This link of a palletizing arm joins the elbow drive to the wrist, 650 mm away on a parallel axis; 300 a year. Across the arm from a middle plane, the elbow takes a reducer with a 133 mm spigot and sixteen M6 screws on a 146 mm circle at +44 mm, a motor with a 95 mm pilot and four M8 on 130 mm at -46 mm, and between them a seal carrier of 100 x 12 mm, while the wrist end holds a 47 mm bearing pair, 26 mm long, between faces at +36 and -5 mm. A buffer pin with a 25 mm shank and M24 x 1.5 end stands on the +44 mm side, 103 mm from the elbow axis and 101° from the line to the wrist, and takes 10 kN; the drive peaks at 1029 N m, three leads and a hose run inside, and every kilogram here loads the shoulder.

Smaller neighbours: the wrist bearings' cap has four M3 on 56 mm at -5 mm. A conduit bracket sits on the motor's face by two M5, 22 mm apart along the arm; their middle lies 68 mm from the elbow axis, square to the line to the wrist, on the buffer's side. Two covers of 112 x 44 mm, each with four M4 on 98 x 30 mm, lie on the motor's side, 178 and 512 mm from the elbow axis. A 6 mm gauge pin through the upper arm zeroes the elbow with the arms square; it enters from the reducer's side, 90 mm toward the wrist and 10 mm square to that, on the buffer's side.

Low mass and an inside run for the leads point to a hollow A356 sand casting with 6 mm walls. Two 87 x 25 mm windows support the core and later pass leads and hose.

The drive's peak puts 1029 / 0.65 = 1.6 kN on the wrist. The body tapers with the moment, from 148 mm high at the elbow to 66 mm near the wrist. Halfway, an 84 x 55 mm box carries about 510 N m over some 33 cm³, roughly 16 MPa, so stiffness governs and not strength.

The elbow is a drum 166 mm across. The motor's pilot goes right through its back wall, so it is cut from the reducer's side in one clamping with the reducer's seat, and the two stay coaxial. The buffer's pin stands in an ear 60 mm wide, 47 mm deep for its guide and thread.

The model, in build123d:

```python
"""Forearm."""

import functools
import math
from bisect import bisect
from dataclasses import dataclass, replace
from itertools import accumulate
from build123d import *

FOREARM = 650
HOUSING = 44
DRAFT, STOCK = 1.5, 3  # of the castings
LEAD = 0.5
RAMP, RAMP_ANGLE = 1.2, 30  # lead-in of a seat that an O-ring enters: its width, and its angle to the axis
PITCH = {3: 0.5, 4: 0.7, 5: 0.8, 6: 1, 8: 1.25, 10: 1.5, 12: 1.75, 16: 2}
DRILL_POINT, IN_JIG = 118, 0.5  # the drill press reams that close to the drill's point
SIDES = {"+X": (1, 0, 0), "-X": (-1, 0, 0), "+Y": (0, 1, 0), "-Y": (0, -1, 0), "+Z": (0, 0, 1), "-Z": (0, 0, -1)}


def polar(radius, angle, centre=(0, 0)):
    return (centre[0] + radius * math.cos(math.radians(angle)), centre[1] + radius * math.sin(math.radians(angle)))


def ring(radius, count, first=0, centre=(0, 0)):
    return tuple(polar(radius, first + k * 360 / count, centre) for k in range(count))


def groups(radius, count, step, middles):
    """Groups of holes on one circle, count in each."""
    return tuple(polar(radius, m + (k - (count - 1) / 2) * step) for m in middles for k in range(count))


def grid(x, y, centre=(0, 0)):
    return tuple((centre[0] + i * x / 2, centre[1] + j * y / 2) for i, j in ((1, 1), (-1, 1), (-1, -1), (1, -1)))


def shifted(points, by):
    return tuple((x + by[0], y + by[1]) for x, y in points)


@dataclass(frozen=True)
class Holes:
    """Like holes, cut from one side of a piece. kind: drill, tap, ream, sink (counterbore), seat (bored to a fit) or recess.
    level: the coordinate of their mouths; at: their other two coordinates; over: metal above the mouth that goes too; ramp: an O-ring enters."""

    kind: str
    side: str
    level: float
    at: tuple
    d: float
    depth: float
    over: float = 0
    fine: float = 0
    ramp: bool = False
    spare: float = 1.5  # drilled beyond a reamer

    @property
    def pitch(self):
        return self.fine or PITCH[self.d]

    @property
    def pilot(self):
        """Diameter and depth of the drilled hole."""
        if self.kind == "tap":
            return round(self.d - self.pitch + 0.01, 1), self.depth + 2.5 * self.pitch
        return (self.d - (0.2 if self.d < 13 else 0.25), self.depth + self.spare) if self.kind == "ream" else (self.d, self.depth)

    def points(self, down=0):
        way, axis = Vector(SIDES[self.side]), "XYZ".index(self.side[1])
        return [Vector(*p[:axis], self.level, *p[axis:]) - way * down for p in self.at]

    def places(self, down=0):
        """A place in each hole, that far down, with Z pointing out of it."""
        return [Location(Plane(p, z_dir=SIDES[self.side])) for p in self.points(down)]

    def seats(self):
        return self.places(self.depth)

    def threads(self):
        return [{"male": False, "d": self.d, "pitch": self.pitch, "from": tuple(a), "to": tuple(b)} for a, b in zip(self.points(), self.points(self.depth))]


def turned(*profile):
    """A solid of revolution about Z through (radius, z)."""
    with BuildPart() as part:
        with BuildSketch(Plane.XZ):
            Polygon(*profile, align=None)
        revolve(axis=Axis.Z)
    return part.part


def cut(*sets):
    """Cuts sets of holes into the piece that is being built."""
    for h in sets:
        r, top = h.d / 2, h.over + 0.1
        wide, long = (RAMP, RAMP / math.tan(math.radians(RAMP_ANGLE))) if h.ramp else (LEAD, LEAD)
        wall = [(r + wide, top), (r + wide, 0), (r, -long)] if h.kind in ("seat", "ream") else [(r, top)]
        wall.append((r, -h.depth))
        if h.kind in ("drill", "tap", "ream"):
            core, deep = h.pilot[0] / 2, h.pilot[1]
            wall += [(core, -h.depth), (core, -deep)] * (h.kind != "drill") + [(0, -deep - core / math.tan(math.radians(DRILL_POINT / 2)))]
        else:
            wall.append((0, -h.depth))
        tool = turned((0, top), *wall)
        add([place * tool for place in h.places()], mode=Mode.SUBTRACT)


def outline(*corners):
    """A face through corners (x, y, radius), anticlockwise."""
    with BuildSketch() as sketch:
        Polygon(*[c[:2] for c in corners], align=None)
        for x, y, *r in corners:
            if r:
                fillet(sketch.vertices().sort_by_distance((x, y, 0))[0], r[0])
    return sketch.face()


def panel(x0, x1, y0, y1, r):
    return outline((x0, y0, r), (x1, y0, r), (x1, y1, r), (x0, y1, r))


def drafted(face, parting, low, high, edges=(0, 0), angle=DRAFT):
    """The face, lying in the parting, drawn down to low and up to high with draft; edges: the radii round its two ends."""
    with BuildPart() as part:
        for height, way, edge in ((parting - low, -1, edges[0]), (high - parting, 1, edges[1])):
            if height > 0:
                half = Solid.extrude_taper(face, (0, 0, height), angle)
                half = half.fillet(edge, half.faces().sort_by(Axis.Z)[-1].edges()) if edge else half
                add(Pos(0, 0, parting) * (half if way > 0 else half.mirror(Plane.XY)))
    return part.part


def boss(at, radius, parting, low, high):
    """A round boss with draft on both sides of the parting."""
    lean = math.tan(math.radians(DRAFT))
    return Pos(*at) * turned((0, low), *[(radius - abs(z - parting) * lean, z) for z in sorted({low, parting, high})], (0, high))


def lobe(at, radius, root, parting, low, high):
    """A drafted ear with a round end, from root out to a place."""
    ear = drafted(panel(root, math.hypot(*at) + radius, -radius, radius, radius - 1), parting, low, high)
    return Rot(0, 0, math.degrees(math.atan2(at[1], at[0]))) * ear


def blend(shapes, radius, above=-math.inf):
    """Joins shapes to the piece that is being built, with a fillet in the seam. above: a parting, in which edges stay sharp."""
    add(shapes)
    fillet(edges(Select.NEW).filter_by(lambda e: e.bounding_box().max.Z > above + 0.1), radius)


def section(x, y0, y1, z0, z1, n, mid, slope):
    """The outline across X at x: y0 to y1 wide at height mid, z0 to z1 high. n: 2 an ellipse, 6 nearly square. Both halves lean in from mid by slope."""
    y, half, edges = (y0 + y1) / 2, (y1 - y0) / 2, []
    for high in (z1 - mid, z0 - mid):
        lean = min(slope * abs(high), 0.6 * half)
        turns = [k * math.pi / 400 for k in range(401)]
        rise = [abs(math.sin(t)) ** (2 / n) if 0 < k < 400 else 0 for k, t in enumerate(turns)]
        fine = [Vector(x, y + (half - lean * r) * math.copysign(abs(math.cos(t)) ** (2 / n), math.cos(t)), mid + high * r) for t, r in zip(turns, rise)]
        run = [0, *accumulate((b - a).length for a, b in zip(fine, fine[1:]))]
        spots = [(bisect(run, s := run[-1] * k / 12) - 1, s) for k in range(1, 12)]
        points = [fine[0], *(fine[i] + (fine[i + 1] - fine[i]) * ((s - run[i]) / (run[i + 1] - run[i])) for i, s in spots), fine[-1]]
        ways = [Vector(0, -lean, way * high).normalized() * (run[-1] / 12) for way in (1, -1)]
        edges.append(Edge.make_spline(points, ways, parameters=list(range(13)), scale=False))
    return Wire(edges)


def even(rows, count):
    """Rows at even steps, on curves that pass through the given ones and never overshoot them."""
    steps = [math.hypot(b[0] - a[0], max(abs(v - u) for u, v in zip(a[1:5], b[1:5]))) for a, b in zip(rows, rows[1:])]
    rates = [[(v - u) / h for u, v in zip(a, b)] for a, b, h in zip(rows, rows[1:], steps)]
    slopes = [rates[0], *([2 * p * q / (p + q) if p * q > 0 else 0 for p, q in zip(a, b)] for a, b in zip(rates, rates[1:])), rates[-1]]
    out = []
    for i in range(count):
        s, k = i * sum(steps) / (count - 1), 0
        while k < len(steps) - 1 and s > steps[k]:
            s, k = s - steps[k], k + 1
        t, h = s / steps[k], steps[k]
        out.append([(1 + 2 * t) * (1 - t) ** 2 * a + t * (1 - t) ** 2 * h * p + t * t * (3 - 2 * t) * b + t * t * (t - 1) * h * q for a, b, p, q in zip(rows[k], rows[k + 1], slopes[k], slopes[k + 1])])
    return out


def body(rows, mid, count, at=Plane.XY):
    """A smooth solid along X through rows (x, y0, y1, z0, z1, n), parted at the height mid."""
    return Solid.make_loft([at * section(*r, mid, math.tan(math.radians(DRAFT))) for r in even(rows, count)])


@dataclass(frozen=True)
class Motor:
    """AC servo motor with brake and absolute encoder. Z runs from the flange's face to the rear."""

    name: str
    frame: float
    flange: float
    pilot: float
    circle: float
    screw: int
    shaft: float
    shaft_length: float
    key: float
    key_length: float
    end_screw: int
    length: float
    square: float  # length of the square body; behind it the housing is round
    cap: float
    cap_d: float
    power_plug: float
    grams: tuple  # housing, stator, bearing, brake, encoder, rotor

    @property
    def bolts(self):
        return ring(self.circle / 2, 4, 45)

    @property
    def key_span(self):
        return 4 - self.shaft_length, 4 - self.shaft_length + self.key_length

    @property
    def sockets(self):
        """Where the power and the encoder socket stand, on the +Y side."""
        return (0, self.frame / 2, self.square - 0.3 * self.frame), (0, self.cap_d / 2 - 0.5, self.length - self.cap / 2)

    @property
    def shaft_thread(self):
        return Holes("tap", "-Z", -self.shaft_length, ((0, 0),), self.end_screw, 2.7 * self.end_screw)


MIDDLE = Motor("AC servo motor 110 frame, 220 V 1.8 kW 5.7 N m 3000 rpm, 24 V 10 N m brake, thermal protector, 23-bit absolute encoder", 110, 11, 95, 130, 8, 19, 45, 6, 25, 5, 250, 214, 36, 88, 23, (2000, 3100, 70, 900, 60, 2000))
MOTOR_PILOT = 4


@dataclass(frozen=True)
class Reducer:
    """Two-stage cycloidal reducer with its own main bearings. Z runs from the output's face to the motor."""

    name: str
    ratio: float
    d: float
    spigot: float
    output: float
    flange: tuple
    end: float
    bearing: float
    bore: float
    cranks: float
    pinion: float
    case_screw: int
    case_bolts: tuple
    sunk: float
    output_screw: int
    output_bolts: tuple
    dowel: tuple
    face_ring: float  # bore of the O-ring in the output's face, inside all screws
    grams: tuple  # case, main bearing, carrier, disc, crankshaft, input gear
    port: tuple = ()  # a grease way through the output, where its middle can't serve
    # The output's threads lie outside the face's O-ring, so they are blind toward the grease and the crankshafts' seats
    floor: float = 3  # of the output's plate, behind its threads
    crank_seat: float = 5  # how far the crankshafts enter that plate

    @property
    def gears(self):
        return self.end + 4, self.end + 13

    @property
    def front(self):
        return 2 * self.bearing + 2

    @property
    def output_threads(self):
        return Holes("tap", "-Z", 0, self.output_bolts, self.output_screw, self.front - self.floor)


THIRDS = (0, 120, 240)
J3 = Reducer("cycloidal reducer RV-42N, 105:1, 412 N m", 105, 159, 133, 118, (21, 41), 54, 9, 24, 32, 16, 6, ring(73, 16, 11.25), 7, 8, groups(46, 5, 20, THIRDS), (-30, 0), 26, (1950, 145, 2250, 520, 190, 165), ((-46, 0),))
SEAT_TIGHT = 0.02
MIDDLE_POINT = ((0, 0),)
FINE = 1.5
WEEP = 4
ZERO_PIN = 6
STOP_SHANK = (25, 28)
STOP_FOOT = (24, 46)
STOP_BOSS_LONG = STOP_FOOT[1] + 1


def stop_holes(at, level):
    """The guide, and the thread under it."""
    guide = Holes("ream", "+Z", level, (at,), STOP_SHANK[0], STOP_SHANK[1] + 1, spare=1)
    return guide, Holes("tap", "+Z", level - guide.depth, (at,), STOP_FOOT[0], STOP_BOSS_LONG - guide.depth + 2 * FINE + 1, fine=FINE)


BACK_WALL = 20
CARRIER_THICK = 12
CARRIER_ROOM = 16


def motor_seat(motor, level, at, carrier):
    """Room over the seal carrier, its seat and the pilot; from outside, the pilot's lead-in and the motor's threads."""
    floor = level + BACK_WALL
    return (
        Holes("recess", "+Z", floor + CARRIER_ROOM, (at,), carrier + 4, CARRIER_ROOM),
        Holes("seat", "+Z", floor, (at,), carrier, CARRIER_THICK),
        Holes("seat", "+Z", floor - CARRIER_THICK, (at,), motor.pilot, BACK_WALL - CARRIER_THICK + 1),
        Holes("seat", "-Z", level, (at,), motor.pilot, MOTOR_PILOT),
        Holes("tap", "-Z", level, shifted(motor.bolts, at), motor.screw, 16),
    )


def weep_hole(motor, level, at, outside):
    """From below into the lowest corner of a motor's pilot"""
    return Holes("drill", "-Y", at[1] - outside, ((at[0], level + MOTOR_PILOT + 1),), WEEP, outside - motor.pilot / 2 + 2)


J3_SEAL_CARRIER = 100


def gear_case_room(reducer, at, back, reach):
    """The cored room behind a reducer, from the back wall out to reach."""
    wide = reducer.spigot / 2 - STOCK
    return Pos(*at) * turned((0, back), (wide - 22, back), (wide - 16, back + 6), (wide, 8), (wide, reach), (0, reach))


@dataclass(frozen=True)
class Pair:
    """A pair of bearings, the length of its eye, and what goes with it."""

    long: float
    bearing: tuple  # bore, outside, width over the cones
    cups: float  # width over the cups
    ribs: float  # across the cones' backs
    lip: float  # bore behind the cups; a seal lies in it
    track: float  # that the seal runs on
    nut: tuple  # thread, across flats, height
    cap: tuple  # diameter, screw circle, thickness

    @property
    def top(self):
        """From the eye's inner face to the nut."""
        return CONE_BACK + self.bearing[2]

    @property
    def middle(self):
        """From the cap's face down to the middle of the pair."""
        return self.long - CONE_BACK - self.bearing[2] / 2

    @property
    def reach(self):
        """From the cap's face down to the cups."""
        return self.middle - self.cups / 2

    @property
    def hollow(self):
        return self.cap[2] - 2.5


PIVOT_SEAL = 4
CONE_BACK = 4.5
HUB = 41
HUB_PAIR = Pair(HUB, (25, 47, 33), 26, 35, 44, 32, (24, 36, 12), (66, 56, 13))  # two 32005


def bearing_eye(at, face, pair):
    """The seat for the cups, the lip behind them, the threads of the cap, and from the other side the seal's lead-in."""
    deep = pair.reach + pair.cups
    return (
        Holes("seat", "+Z", face, (at,), pair.bearing[1] - SEAT_TIGHT, deep),
        Holes("recess", "+Z", face - deep, (at,), pair.lip, pair.long - deep + 1),
        Holes("tap", "+Z", face, ring(pair.cap[1] / 2, 4, 45, at), 3, 8),
        Holes("seat", "-Z", face - pair.long, (at,), pair.lip, PIVOT_SEAL),
    )


GLAND_COVER = (112, 44)
COVER_LAP, COVER_EDGE = (12, 9), 7  # over its window; from a screw to its edge


def window_pad(cover, x, face, root):
    return drafted(panel(x - cover[0] / 2 - 1, x + cover[0] / 2 + 1, -cover[1] / 2 - 1, cover[1] / 2 + 1, 8), root, face, root)


def window(cover, x, low, high):
    along, across = (size / 2 - lap for size, lap in zip(cover, COVER_LAP))
    return drafted(panel(x - along, x + along, -across, across, 11), high, low, high)


def cover_bolts(cover, x=0):
    return grid(cover[0] - 2 * COVER_EDGE, cover[1] - 2 * COVER_EDGE, (x, 0))


def window_threads(cover, x, face):
    return Holes("tap", "-Z", face, cover_bolts(cover, x), 4, 7.5)


ZERO_ON_HEAD = (10, -90)  # the gauge pin's place on the upper arm, along and across it from the elbow axis; the arms then stand square
ELBOW, J3_MOTOR_FACE, FOREARM_PARTING, FOREARM_WALL = 83, -46, 15, 6
FOREARM_ROWS = ((24, 74, -28, 41), (112, 64, -26, 41), (228, 51, -21, 40), (330, 42, -16, 39), (430, 36, -11, 38), (530, 33, -6, 36), (600, 33, -4, 35), (644, 35, -3, 34))
FOREARM_ROOM = (100, 596)
WRIST_EYE, WRIST_EYE_FACE = 39, 36
WRIST_AT = (FOREARM, 0)
FOREARM_WINDOWS = ((178, -32), (512, -15))  # place and face
J3_STOP_RADIUS, J3_STOP_ANGLE, J3_STOP_BOSS = 103, 101, 30
J3_STOP_AT = polar(J3_STOP_RADIUS, J3_STOP_ANGLE)
BRACKET_BOLTS = 22
ELBOW_BRACKET_AT = 68
ELBOW_SEAT = Holes("seat", "+Z", HOUSING, MIDDLE_POINT, J3.spigot, J3.end - J3.flange[1] + 1, ramp=True)
ELBOW_THREADS = Holes("tap", "+Z", HOUSING, J3.case_bolts, J3.case_screw, 14)
J3_MOTOR_SEAT = motor_seat(MIDDLE, J3_MOTOR_FACE, (0, 0), J3_SEAL_CARRIER)
ELBOW_BRACKET_THREADS = Holes("tap", "-Z", J3_MOTOR_FACE, ((-BRACKET_BOLTS / 2, ELBOW_BRACKET_AT), (BRACKET_BOLTS / 2, ELBOW_BRACKET_AT)), 5, 11)
ELBOW_PLUG = Holes("tap", "-X", -ELBOW, ((0, FOREARM_PARTING),), 10, 22, over=1, fine=1)
ELBOW_DRAIN = replace(ELBOW_PLUG, side="-Y")
ELBOW_WEEP = weep_hole(MIDDLE, J3_MOTOR_FACE, (0, 0), ELBOW)
J3_STOP_HOLES = stop_holes(J3_STOP_AT, HOUSING)
ELBOW_ZERO = Holes("ream", "+Z", FOREARM_ROWS[0][3], ((-ZERO_ON_HEAD[1], ZERO_ON_HEAD[0]),), ZERO_PIN, 10, over=1, spare=IN_JIG)
WRIST_EYE_HOLES = tuple(replace(h, side="-Z" if h.side == "+Z" else "+Z", level=WRIST_EYE_FACE - h.level) for h in bearing_eye(WRIST_AT, HUB, HUB_PAIR))
FOREARM_TOOLING = Holes("drill", "+Z", HOUSING, ((84, -44), (84, 44), (602, -12), (602, 12)), 7, 74)  # tooling holes
FOREARM_WINDOW_THREADS = tuple(window_threads(GLAND_COVER, *w) for w in FOREARM_WINDOWS)


def forearm_rows(wall=0):
    return [(x, wall - half, half - wall, far + wall, near - wall, 5.5) for x, half, far, near in FOREARM_ROWS]


@functools.cache
def forearm_room():
    rows = [r for r in even(forearm_rows(FOREARM_WALL), 26) if FOREARM_ROOM[0] + 12 < r[0] < FOREARM_ROOM[1] - 12]
    ends = [(x, r[1] + 4, r[2] - 4, r[3] + 4, r[4] - 4, r[5]) for x, r in zip(FOREARM_ROOM, (rows[0], rows[-1]))]
    with BuildPart() as room:
        add(body([ends[0], *rows, ends[1]], FOREARM_PARTING, 22))
        add([window(GLAND_COVER, x, face - STOCK - 1, face + 22) for x, face in FOREARM_WINDOWS])
    return room.part


def forearm_form(stock=0):
    with BuildPart() as form:
        add(body(forearm_rows(), FOREARM_PARTING, 20))
        blend(boss((0, 0), ELBOW, FOREARM_PARTING, J3_MOTOR_FACE - stock, HOUSING + stock), 5)
        blend(boss(WRIST_AT, WRIST_EYE, FOREARM_PARTING, WRIST_EYE_FACE - HUB - stock, WRIST_EYE_FACE + stock), 3)
        blend([window_pad(GLAND_COVER, x, face - stock, face + 16) for x, face in FOREARM_WINDOWS], 2)
        add(lobe(J3_STOP_AT, J3_STOP_BOSS, 20, FOREARM_PARTING, HOUSING - STOP_BOSS_LONG, HOUSING + stock))
    return form.part


with BuildPart() as forearm:
    add(forearm_form())
    for hollow in (forearm_room(), gear_case_room(J3, (0, 0), J3_MOTOR_FACE + BACK_WALL, HOUSING + 1)):
        add(hollow, mode=Mode.SUBTRACT)
    cut(ELBOW_SEAT, ELBOW_THREADS, *J3_MOTOR_SEAT, ELBOW_BRACKET_THREADS, ELBOW_PLUG, ELBOW_DRAIN, *WRIST_EYE_HOLES, *FOREARM_WINDOW_THREADS, FOREARM_TOOLING)
    cut(ELBOW_WEEP, *J3_STOP_HOLES, ELBOW_ZERO)

result = forearm.part
```
